A robot wheel has a soft rubber running layer that would stretch and creep if it were fixed by itself. Please design the layer between it and the rim. The rubber is cemented to its outside, and the two come off together when worn.

The rim is 88.6 mm in diameter, with a channel 35.1 mm wide between two low lips. It has four #10-32 threaded holes, 7.5 mm either side of the channel's middle and 14° either side of the place where the layer's ends meet. Button heads, 9.2 mm across, clamp this layer only. Driving and braking pull this layer round the rim with up to 222 N, forward and back, and it has to bring that to the screws. Expect carpet dust and frequent reversals. One per wheel, 1,500 a year.

The layer must bend round an 88.6 mm rim yet hardly stretch, which suits woven polyester belting. It is die-cut flat as a strip and wound on.

It is 1.5 mm thick and 35.0 mm wide, 0.1 mm less than the channel, so the lips guide it. Across a pair of holes, 35 - 2 x 5.1 = 24.8 mm of width remains. The full 222 N there gives 222 / (24.8 x 1.5) = 6.0 MPa.

Both ends are held by two screws each, so the layer pulls on a clamped end in either direction. The holes are 5.1 mm and leave about 8 mm of fabric to the cut end, against tearing out. The ends meet with a gap of 0.8 mm. The flat strip is cut slightly short between its screws, so that it lies tight on the rim.

CAD program (build123d, mm):

```python
"""Tread backing."""

from collections import namedtuple
from build123d import *

INCH = 25.4
Thread = namedtuple("Thread", "name d pitch drill clear")
NO_10 = Thread("#10-32", 4.83, INCH / 32, 4.05, 5.1)
WHEEL_R, WHEEL_W = 2 * INCH, 1.5 * INCH
TREAD_T, BACKING_T, SEAM_ANGLE, SEAM_GAP = 5, 1.5, 30, 1  # nitrile on a polyester back, which takes the pull and doesn't stretch
TREAD_R = WHEEL_R - TREAD_T
RIM_R = TREAD_R - BACKING_T
LIP_T = 1.5
TREAD_PLAY = 0.1
CHANNEL_W = WHEEL_W - 2 * LIP_T
TREAD_W = CHANNEL_W - TREAD_PLAY
TREAD_BOLTS = [(SEAM_ANGLE + a, x) for a in (-14, 14) for x in (-7.5, 7.5)]


def on_rim(angle, z, radius):
    """A place on the wheel whose Z points outward."""
    return Rot(0, 0, angle) * Pos(radius, 0, z) * Rot(0, 90, 0)


def tread_layer(inside, thick, hole_d):
    """A strip, punched flat and wrapped round the rim, so that its holes close a little toward the inside."""
    middle = inside + thick / 2
    with BuildPart() as hole:
        for r in (inside - 1, inside + thick + 1):
            with BuildSketch(Plane.XY.offset(r)):
                Ellipse(hole_d / 2, r * hole_d / 2 / middle)
        loft(ruled=True)
    with BuildPart() as layer:
        with BuildSketch(Plane.XZ.rotated((0, 0, SEAM_ANGLE + SEAM_GAP / 2))):
            with Locations((middle, 0)):
                Rectangle(thick, TREAD_W)
        revolve(axis=Axis.Z, revolution_arc=360 - SEAM_GAP)
        with Locations(*[on_rim(a, z, 0) for a, z in TREAD_BOLTS]):
            add(hole.part, mode=Mode.SUBTRACT)
    return layer.part


BACKING = (RIM_R, BACKING_T, NO_10.clear)

result = tread_layer(*BACKING)
```
